The outermost tube of a telescopic boom needs a collar at its mouth. The collar takes the thrust of the cylinder that pushes the next tube out. The datum is the tube's centre, x across and y up.

- Tube: 120 mm square, 5 mm wall, cold-formed to EN 10219. It ends 8 mm behind the collar's front face; the slide pads' lips fill that gap.
- Cylinder: axis at (0, 100), 36 mm spigot, flange 58 mm wide, 70 mm high and 12 mm thick on the collar's rear face. Its M8 x 25 screws are at x = ±20, y = 74 and 126.
- Thrust: 10.5 kN in work, 19.1 kN at the relief valve.
- A pad keeper, 150 mm square, is held on the front by eight M6 screws at (±40, ±67.5) and (±67.5, ±40).
- Two plates slide past at x = ±40 to ±52, from y = 82 upward. On the inner face of the one at x = 40, a wire's eye and its screw head stand 5.3 mm proud at y = 96.
- 60 a year.

The thrust acts 40 mm above the tube's top wall, so it tries to bend the collar off the tube. A ring right round the tube spreads that bending to all four walls. I cut it from 25 mm S355 and weld it all round its back. The cylinder's flange ends 5 mm above the tube, so the weld's leg under it is 4 mm at most, or the flange won't seat.

I estimate 170 MPa in work and about 310 at the relief valve, still to be measured. Bending stress falls with the square of thickness, so 20 mm would reach some 480 MPa and yield.

The sliding plates shape the outline. The rim stops at y = 78, 4 mm below them. Only a tower 58 mm wide rises between them to y = 138, with 11 mm free on each side, and 5.7 mm where the wire's screw head passes. The tower is as wide as the cylinder's flange.

The window is 121.36 mm square, and rests on the tube's top for welding. EN 10219 allows the tube 0.8%, so one may measure 120.96 mm, and a window only 0.4 mm larger than the true size would be 0.56 mm too small for it. Mine is 0.4 mm larger than that largest tube. The smallest, at 119.04 mm, leaves 2.3 mm below it and 1.2 mm at each side, so a jig centres the collar, and the weld's leg there grows by the gap. The window's corners have a radius of 8 mm, as the sharpest tube's may; at 9 mm they would foul it. EN 10219 also lets each wall bulge by 0.8%, or 0.96 mm, which the window doesn't cover. So before the collars are cut, the batch of tubes must still be gauged, across the middle of the walls too, and the window made larger if one measures over 120.96 mm. The M8 and M6 holes are drilled and tapped after welding, when the plate no longer moves.

CAD program (CadQuery, mm):

```python
"""Outer collar."""

import cadquery as cq

SIDES = (1, -1)
WELD_PLAY = 0.4
TUBE_OVER = 0.008  # EN 10219 lets a 120 mm tube be larger by this share
TELE_BOLTS = (40, 52)
TELE_SPIGOT = 36
TELE_AT = (0, 100)
TOWER_HALF = 29
COLLAR_T = 25
COLLAR_TOP = 78
TUBE = (120, 5)  # square, wall


def corners(width, height):
    return [(s * width / 2, t * height / 2) for s in SIDES for t in SIDES]


def keeper_screws(size):
    """Two beside each front pad, in the collar's rim."""
    return corners(size - 40, size + 15) + corners(size + 15, size - 40)


def tube_window(size, wall, depth):
    """Slips over the largest square tube, with the sharpest corners, and rests on its top for welding."""
    width = size * (1 + TUBE_OVER) + WELD_PLAY
    return (
        cq.Workplane("XY")
        .center(0, size / 2 - width / 2)
        .rect(width, width)
        .extrude(depth)
        .edges("|Z")
        .fillet(1.6 * wall)
    )


t, top = TOWER_HALF, COLLAR_TOP
size, wall = TUBE
x, y = TELE_AT

result = (
    cq.Workplane("XY")
    .polyline([(-75, -75), (75, -75), (75, top), (t, top), (t, 138), (-t, 138), (-t, top), (-75, top)])
    .close()
    .extrude(COLLAR_T)
    .edges("|Z")
    .edges("not (<X or >X)")
    .fillet(8)
    .edges("|Z")
    .edges("<X or >X")
    .fillet(22)
    .cut(tube_window(size, wall, COLLAR_T))
    .faces(">Z")
    .workplane(origin=(0, 0, COLLAR_T))
    .pushPoints([(x, y)])
    .hole(TELE_SPIGOT + 0.4)
    .faces(">Z")
    .workplane(origin=(0, 0, COLLAR_T))
    .pushPoints([(x + u, y + v) for u, v in corners(*TELE_BOLTS)])
    .hole(8)
    .faces(">Z")
    .workplane(origin=(0, 0, COLLAR_T))
    .pushPoints(keeper_screws(size))
    .hole(6, 15)
)
```
